Each side of a small drone's landing gear has one leg and one skid, both carbon tubes. This part joins them. 6,000 a year are needed.

Take the skid's axis as the datum:

- Skid tube: 10 mm, passes right through.
- Leg tube: 16 mm, square to the skid at its middle. Its end is 14 mm from the skid's axis.
- Foam sleeves cover the skid from 25 mm each side of the middle. The ground lies 10.5 mm below the skid's axis, and the joint must not touch it.
- The leg leans 26° from upright. A hard landing puts 59 N straight up on the skid: 53 N along the leg and 26 N across it. At worst it acts at the skid's tip, 130 mm from the middle.
- Neither tube may be drilled, and both must come out for replacement with hex keys.
- Outdoor use, on grass and grit.

Undrilled tubes have to be clamped, so the tee is one moulding with a slit that runs from the leg's seat, where it is 1.8 mm wide at the mouth, into the skid's bore, where it is 1.2 mm. Glass-filled nylon bends enough at the slit and holds its shape under the screws. The mould parts through the slit, and slides form the two bores.

The leg's seat is 20 mm deep and ends in a stop, which takes the 53 N along the leg without relying on friction. Two M2.5 screws in ears beside the leg close that seat. A third, between the tubes, closes the skid's bore. Pockets hold the nuts, so one hex key is enough.

Walls round both tubes are 2.2 mm. That makes the barrel 14.4 mm across, which leaves 3.3 mm to the ground. At 44 mm long it stops 3 mm short of each sleeve. A landing on the tip tilts the leg's seat with 53 × 130 = 6.9 N m and twists it with 3.4 N m against friction alone: to be drop-tested.

CAD program (FreeCAD, mm):

```python
"""Tee. The skid lies along x and the leg along y. Two screws close the slit on the leg, the third on the skid."""

import math

import FreeCAD as App
import Part
from FreeCAD import Vector

CLEAR_M25 = 2.7
DRAFT = 0.8
LEG_D = 16
SKID_D = 10
TEE_L, TEE_D, TEE_NECK, TEE_H, TEE_STOP, TEE_SLIT, TEE_EAR, TEE_EAR_H, TEE_FLOOR = 44, 14.4, 20.4, 34, 14, 1.2, 8.4, 5.5, 3.5
TEE_SCREWS = ((-13.3, 28.5), (13.3, 28.5), (0, 9.5))
SIDES = (-1, 1)


def face(points):
    return Part.Face(Part.makePolygon(points + points[:1]))


def about_y(*outline):
    return face([Vector(x, y, 0) for x, y in outline]).revolve(Vector(0, 0, 0), Vector(0, 1, 0), 360)


def along_x(radius):
    """A cylinder along the skid, with its seam at +y, where the slit opens it."""
    cylinder = Part.makeCylinder(radius, TEE_L, Vector(-TEE_L / 2, 0, 0), Vector(1, 0, 0))
    return cylinder.rotated(Vector(0, 0, 0), Vector(1, 0, 0), -90)


def nut_pocket(across_flats, depth):
    hexagons = []
    for z in (0, depth):
        flat = across_flats / 2 + 0.05 + z * math.tan(math.radians(DRAFT))
        radius = flat / math.cos(math.radians(30))
        angles = [math.radians(30 + 60 * i) for i in range(6)]
        points = [Vector(radius * math.cos(a), radius * math.sin(a), z) for a in angles]
        hexagons.append(Part.makePolygon(points + points[:1]))
    return Part.makeLoft(hexagons, True, True)


def ear_slot(z):
    """The outline of both ears at height z, with a draft of 2 degrees away from the middle."""
    x, y = TEE_SCREWS[1]
    r = TEE_EAR / 2 - abs(z) * math.tan(math.radians(2))
    return Part.Wire([
        Part.LineSegment(Vector(-x, y - r, z), Vector(x, y - r, z)).toShape(),
        Part.Arc(Vector(x, y - r, z), Vector(x + r, y, z), Vector(x, y + r, z)).toShape(),
        Part.LineSegment(Vector(x, y + r, z), Vector(-x, y + r, z)).toShape(),
        Part.Arc(Vector(-x, y + r, z), Vector(-x - r, y, z), Vector(-x, y - r, z)).toShape(),
    ])


def tee_seat():
    """The leg's seat with its stop and lead-in, and the slit that runs down into the skid's bore."""
    leg = LEG_D / 2
    seat = about_y((0, TEE_STOP), (leg, TEE_STOP), (leg, TEE_H - 0.6), (leg + 0.6, TEE_H), (0, TEE_H))
    reach = TEE_L / 2 + 3
    slit = face([
        Vector(-reach, SKID_D / 2 - 0.5, -TEE_SLIT / 2),
        Vector(-reach, TEE_H, -TEE_SLIT / 2 - 0.3),
        Vector(-reach, TEE_H, TEE_SLIT / 2 + 0.3),
        Vector(-reach, SKID_D / 2 - 0.5, TEE_SLIT / 2),
    ]).extrude(Vector(2 * reach, 0, 0))
    return seat.fuse(slit)


neck, skid = TEE_NECK / 2, TEE_D / 2
tee = along_x(skid)
tee = tee.fuse(about_y((0, 0), (skid - 0.4, 0), (neck, TEE_STOP + 1), (neck, TEE_H), (0, TEE_H)))
for side in SIDES:
    tee = tee.fuse(Part.makeLoft([ear_slot(0), ear_slot(side * TEE_EAR_H)], True, True))
tee = tee.cut(tee_seat())
tee = tee.cut(along_x(SKID_D / 2))
for x, y in TEE_SCREWS:
    for side in SIDES:
        pocket = nut_pocket(5, neck)  # takes an M2.5 nut or a screw's head
        pocket = pocket.rotated(Vector(0, 0, 0), Vector(1, 0, 0), 90 - side * 90)
        tee = tee.cut(pocket.translated(Vector(x, y, side * TEE_FLOOR)))
for x, y in TEE_SCREWS:
    tee = tee.cut(Part.makeCylinder(CLEAR_M25 / 2, TEE_NECK, Vector(x, y, -TEE_NECK / 2)))

result = tee.removeSplitter()
Part.show(result)
```
